Design the moving half of a fold joint that joins a 35 mm carbon tube to a quadcopter's inner arm and swings down 90°. Take the centre of the butting face as datum, x outward and z up: the 6 mm hinge screw is at x 0, z −35, in a fork with a 14.3 mm gap and a floor 8 mm above the screw; two flanged bushes, 8 mm outside with 1 mm flanges, turn on it. The tube begins at x 11, a 3 mm pin at x 36 underneath fixes its angle, and an eccentric keeper pin with 5 and 7 mm journals lies across the arm at x 26, z 29.4, where a 20 mm wide latch pulls with up to 140 N. In flight the hinge pulls with 660 N and the faces press together, wires with 16.7 mm plugs pass through a grommet for a 25 mm hole in a 2 mm wall, and the yearly need is 800, for use in rain.

Thrust should close this joint the same way every time, so the contact must be well away from the hinge. I relieve the butting face by 0.5 mm below z 8. It then touches only at the top, 43 mm or more from the hinge.

The piece is milled and bored from 6061-T6 and anodised. Its tongue is 12 mm thick, which with two bush flanges makes 14 mm in the 14.3 mm fork. At its root, 17.5 mm long behind the relief, 660 N × 13 mm over 612 mm³ gives 14 MPa. The tongue's inner face is 8 mm from the hinge and meets the fork's floor at 90°.

The tube seat is 35.1 mm and 48 mm deep, slit for 26 mm and closed by two M3 screws. On top, cheeks 20.4 mm apart carry the keeper in a 5 mm and a 7 mm hole, so it goes in from one side and can be turned to set the latch.

The model, in build123d:

```python
"""Outer socket."""

import math
from build123d import *

CLEAR = {3: 3.4, 4: 4.5}  # clearance holes, ISO 273 medium
CLAMP_PLAY = 0.1  # of a tube in its seat before it is pinched
LEAD_IN = 0.5
SLIT = 1.5
PINCH_M = 3
ARM_D = 35
SOCKET_D, SOCKET_L, SOCKET_SEAT, SOCKET_WAY, SOCKET_FLAT = 40, 56, 48, 33, 9
BUTT_LAND_Z, BUTT_RELIEF = 8, 0.5  # the sockets butt only above this height, 43 and more from the hinge
WEB_T = 2
WEB_HOLE = 25
SOCKET_SLIT_L, SOCKET_BLEND, KEEL, KEEL_FLAT = 26, 6.5, 21, 7
EAR_L, EAR_Y, EAR_TOP, EAR_R, PINCH_Y, PINCH_SPOT_D = 11, 25.5, 7, 2, 21.5, 6.2
KEY_D = 3
KEY_FROM_MOUTH = 20
HINGE_Z = -35
HINGE_R = 8
FORK_W = 28
TONGUE_W, TONGUE_L, TONGUE_ROOT, TONGUE_HEEL = 12, 18, -22, -28.5
BUSH_D = 8
KEEPER = (26, 29)
KEEPER_THROW = 0.4
KEEPER_HEAD_D = 7
KEEPER_TAIL_D = 5
CHEEK_W = 28
CHEEK_R = 7
CHEEK_GAP = 20.4
CHEEK_FLOOR = 22
BELOW = (Align.CENTER, Align.CENTER, Align.MAX)
ABOVE = (Align.CENTER, Align.CENTER, Align.MIN)


def polar(radius, angle):
    return radius * math.cos(math.radians(angle)), radius * math.sin(math.radians(angle))


def outline(*corners, mode=Mode.ADD):
    """Adds a closed outline to the sketch; a corner is (x, y) or (x, y, radius)."""
    with BuildSketch() as flat:
        with BuildLine():
            radii = [corner[2] if len(corner) > 2 else 0 for corner in corners]
            if any(radii):
                FilletPolyline([corner[:2] for corner in corners], radius=radii, close=True)
            else:
                Polyline([corner[:2] for corner in corners], close=True)
        make_face()
    add([face if face.normal_at().Z > 0 else -face for face in flat.faces()], mode=mode)


def blend(sketch, radius):
    """Rounds the sketch's inside corners, as an end mill leaves them."""
    face = sketch.faces()[0]
    covered = lambda v: sum(face.is_inside((v.X + x, v.Y + y, 0)) for x, y in (polar(0.05, 7 + 10 * k) for k in range(36)))
    fillet([v for v in sketch.vertices() if covered(v) > 19], radius)


def drill(at, way, diameter, depth, lead_in=0):
    """A flat-bottomed hole from a point along a direction."""
    with Locations(Plane(origin=at, z_dir=way)):
        Cylinder(diameter / 2, depth, align=ABOVE, mode=Mode.SUBTRACT)
        if lead_in:
            Cone(diameter / 2 + lead_in, diameter / 2, lead_in, align=ABOVE, mode=Mode.SUBTRACT)


def pinch_hole(at, way, half):
    """Clearance down to the slit at a point, thread beyond it."""
    drill(at, -Vector(way), CLEAR[PINCH_M], half)
    drill(at, way, PINCH_M, half)


KEY_X = SOCKET_L - KEY_FROM_MOUTH
WAY_L = SOCKET_L - SOCKET_SEAT - WEB_T


def socket_section(ears=False, fork=False, cheeks=False):
    """The section of a fold socket, with what stands off it at that place."""
    half = SOCKET_D / 2
    with BuildSketch() as section:
        Circle(half)
        outline((half, 0), (-half, 0), (-half, -SOCKET_FLAT), (-KEEL_FLAT, -KEEL), (KEEL_FLAT, -KEEL), (half, -SOCKET_FLAT))
        if ears:
            outline((-EAR_Y, -SOCKET_FLAT), (EAR_Y, -SOCKET_FLAT), (EAR_Y, EAR_TOP), (-EAR_Y, EAR_TOP))
        if fork:
            Rectangle(FORK_W, -TONGUE_ROOT, align=(Align.CENTER, Align.MAX))
        if cheeks:
            Rectangle(CHEEK_W, CHEEK_FLOOR, align=(Align.CENTER, Align.MIN))
        if ears or fork or cheeks:
            blend(section, SOCKET_BLEND)
    return section.sketch


def along_x(section, start, end):
    extrude(Plane.YZ.offset(start) * section, end - start, dir=(1, 0, 0))


def pinch_seat(mouth, way, seat, slit):
    """Tube seat, slit and pinch screw holes at a collar's mouth; way is +1 if the seat runs toward +x."""
    drill((mouth, 0, 0), (way, 0, 0), ARM_D + CLAMP_PLAY, seat, LEAD_IN)
    with Locations((mouth, 0, 0)):
        Box(2 * slit, 3 * EAR_Y, SLIT, mode=Mode.SUBTRACT)
    for y in (-PINCH_Y, PINCH_Y):
        pinch_hole((mouth + way * EAR_L / 2, y, 0), (0, 0, -1), KEEL)
        drill((mouth + way * EAR_L / 2, y, EAR_TOP), (0, 0, 1), PINCH_SPOT_D, KEEL)


def pinch_collar(mouth, way):
    with BuildPart() as ears:
        along_x(socket_section(ears=True), mouth, mouth + way * EAR_L)
        with BuildSketch():
            with Locations((mouth + way * EAR_L / 2, 0)):
                RectangleRounded(EAR_L, 2 * EAR_Y, EAR_R)
        extrude(amount=SOCKET_D, both=True, mode=Mode.INTERSECT)
    add(ears.part)
    pinch_seat(mouth, way, SOCKET_SEAT, SOCKET_SLIT_L)


def latch_cheeks(x, z, hole):
    """Two cheeks on a socket's back, with a hole for a pin at x, z."""
    along_x(socket_section(cheeks=True), x - CHEEK_R, x + CHEEK_R)
    with BuildPart() as cheeks:
        with BuildSketch(Plane.XZ):
            outline((x - CHEEK_R, CHEEK_FLOOR), (x + CHEEK_R, CHEEK_FLOOR), (x + CHEEK_R, z + CHEEK_R, CHEEK_R - 0.5), (x - CHEEK_R, z + CHEEK_R, CHEEK_R - 0.5))
        extrude(amount=CHEEK_W / 2, both=True)
        Box(4 * SOCKET_L, CHEEK_GAP, 4 * SOCKET_D, mode=Mode.SUBTRACT)
        drill((x, -CHEEK_W, z), (0, 1, 0), hole, 2 * CHEEK_W)
    add(cheeks.part)


KEEPER_AXIS = (KEEPER[0], KEEPER[1] + KEEPER_THROW)


def wire_way(way):
    """From a socket's butting face: room for the wires to bend in, and the grommet's hole behind it."""
    drill((0, 0, 0), (way, 0, 0), SOCKET_WAY, WAY_L, LEAD_IN)
    drill((0, 0, 0), (way, 0, 0), WEB_HOLE, SOCKET_L)


low = HINGE_Z - HINGE_R
with BuildPart() as socket:
    along_x(socket_section(), 0, SOCKET_L)
    along_x(socket_section(fork=True), 0, TONGUE_L)
    latch_cheeks(*KEEPER_AXIS, KEEPER_TAIL_D)
    drill((KEEPER_AXIS[0], 0, KEEPER_AXIS[1]), (0, 1, 0), KEEPER_HEAD_D, CHEEK_W)
    with BuildSketch(Plane.XZ):
        outline((0, TONGUE_ROOT), (0, TONGUE_HEEL), (-4.5, TONGUE_HEEL), (-HINGE_R, HINGE_Z), (-HINGE_R, low, 1), (HINGE_R - 1, low, HINGE_R), (TONGUE_L, TONGUE_ROOT - 3), (TONGUE_L, TONGUE_ROOT))
    extrude(amount=TONGUE_W / 2, both=True)
    with Locations((0, 0, BUTT_LAND_Z)):
        Box(2 * BUTT_RELIEF, 2 * SOCKET_D, BUTT_LAND_Z - TONGUE_HEEL, align=BELOW, mode=Mode.SUBTRACT)
    drill((0, -TONGUE_W, HINGE_Z), (0, 1, 0), BUSH_D, 2 * TONGUE_W)
    pinch_collar(SOCKET_L, -1)
    wire_way(1)
    drill((KEY_X, 0, 0), (0, 0, -1), KEY_D, SOCKET_D)

result = socket.part
```
